- Two spikes on top of a toy knight's shoulder plate; they only have to look fierce. One pair per shoulder, 400,000 a year.
- The plate has two round holes, 6.7 mm at the bottom and slightly narrower upward, 11 mm apart. They open below on collars whose ends lie in one plane, which rises outward at 12 degrees.
- Datum: that plane, midway between the holes. The plate's outer skin is about 5 mm above it at both holes.
- A tongue of the plate, 1.9 × 7.3 mm at the collars and slightly narrower downward, comes down between the holes, 0.75 mm outward of the datum.
- The arm leaves 4 mm free below the collars.
- Children from five up will fall on them and pull at them. They must not hurt, and must not come off upward.

A spike that is safe to fall on has to give way, so these are soft PVC with tips rounded to 0.64 mm radius. They stand 5 to 6 mm out of the plate, with six facets so that they still look sharp.

Pulling is dealt with by the direction of assembly. Both spikes grow from one bar and go in from below. The bar is 1.2 mm thick and 9.2 wide, wider than the holes, and bears on the collars, so a child pulls it tighter. Glue keeps it from dropping back. One bar also means one piece to handle where there would be two, and neither spike can turn.

The bar slopes with the collars. In the middle it widens into a frame with a 2.2 × 7.6 slot, which lets the plate's tongue through. The shanks are 6.6 mm, 0.1 under the holes, and are cored from below with a tapered hole just under 3 mm wide, so they cool evenly and stay soft.

The part in CadQuery (millimetres):

```python
"""Spike pair, placed as on the toy's left shoulder: x runs outward from the toy's middle, z up from the floor. The brief's datum is at (42.3, 0, 138.4)."""

import math
import cadquery as cq

PIN_DRAFT = 0.55
ARM_X = 44
TENON_W = 7
TENON_T = 1.8
SPIKES, SPIKE_D, SPIKE_Z = [((36.8, 141.8), (34.5, 147.2)), ((47.8, 143.8), (47.8, 150.4))], 6.8, 134  # foot and tip of each spike (x, z); the diameter of the plate's holes at height SPIKE_Z, where the shanks are RUN smaller
SPIKE_FACETS = 6
SPIKE_BAR_Z, SPIKE_BAR_SLOPE = 138.4, 12
RUN = 0.1


def peg(x, d, start, end, taper):
    """A round peg or hole from height start to end; d at the start, closing in by the taper."""
    length = end - start
    end_radius = d / 2 - length * math.tan(math.radians(taper))
    return cq.Workplane(obj=cq.Solid.makeCone(d / 2, end_radius, length, cq.Vector(x, 0, start), cq.Vector(0, 0, 1)))


slope = math.radians(SPIKE_BAR_SLOPE)
SPIKE_BAR = cq.Plane(
    origin=(ARM_X - 1.7, 0, SPIKE_BAR_Z),
    xDir=(math.cos(slope), 0, math.sin(slope)),
    normal=(-math.sin(slope), 0, math.cos(slope)),
)

spikes = cq.Workplane("XY")
for (x, z), (tip_x, tip_z) in SPIKES:
    shank = peg(x, SPIKE_D - RUN, SPIKE_Z, z + 0.6, PIN_DRAFT)
    point = (
        cq.Workplane("XY", origin=(x, 0, z + 0.6))
        .polygon(SPIKE_FACETS, 2 * (SPIKE_D / 2 - 0.2))
        .workplane(offset=(tip_z - 0.1) - (z + 0.6))
        .center(tip_x - x, 0)
        .polygon(SPIKE_FACETS, 2 * 0.6)
        .loft(ruled=True)
    )
    tip = cq.Workplane("XY", origin=(tip_x, 0, tip_z - 0.15)).sphere(0.64)
    spikes = spikes.union(shank.union(point).union(tip))

above = cq.Workplane(SPIKE_BAR).workplane(offset=-0.6).rect(60, 40).extrude(40)
spikes = spikes.intersect(above)

foot_0, foot_1 = SPIKES[0][0][0], SPIKES[1][0][0]
tenon_x = ARM_X - TENON_T / 2 - 0.05
collar = (
    cq.Workplane("XY", origin=(tenon_x, 0, 130))
    .rect(TENON_T + 3.2, TENON_W + 3.2)
    .extrude(20)
    .edges("|Z")
    .fillet(1)
)
slot = cq.Workplane("XY", origin=(tenon_x, 0, 130)).rect(TENON_T + 0.4, TENON_W + 0.6).extrude(20)
bar = (
    cq.Workplane("XY", origin=((foot_0 + foot_1) / 2, 0, 130))
    .slot2D(foot_1 - foot_0 + SPIKE_D + 2.4, SPIKE_D + 2.4)
    .extrude(20)
    .union(collar)
    .cut(slot)
    .intersect(cq.Workplane(SPIKE_BAR).rect(40, 20).extrude(-1.2))
)
spikes = spikes.union(bar)

for (x, z), _ in SPIKES:
    spikes = spikes.cut(peg(x, 3.6, 130, z + 1.5, 3))

result = spikes
```
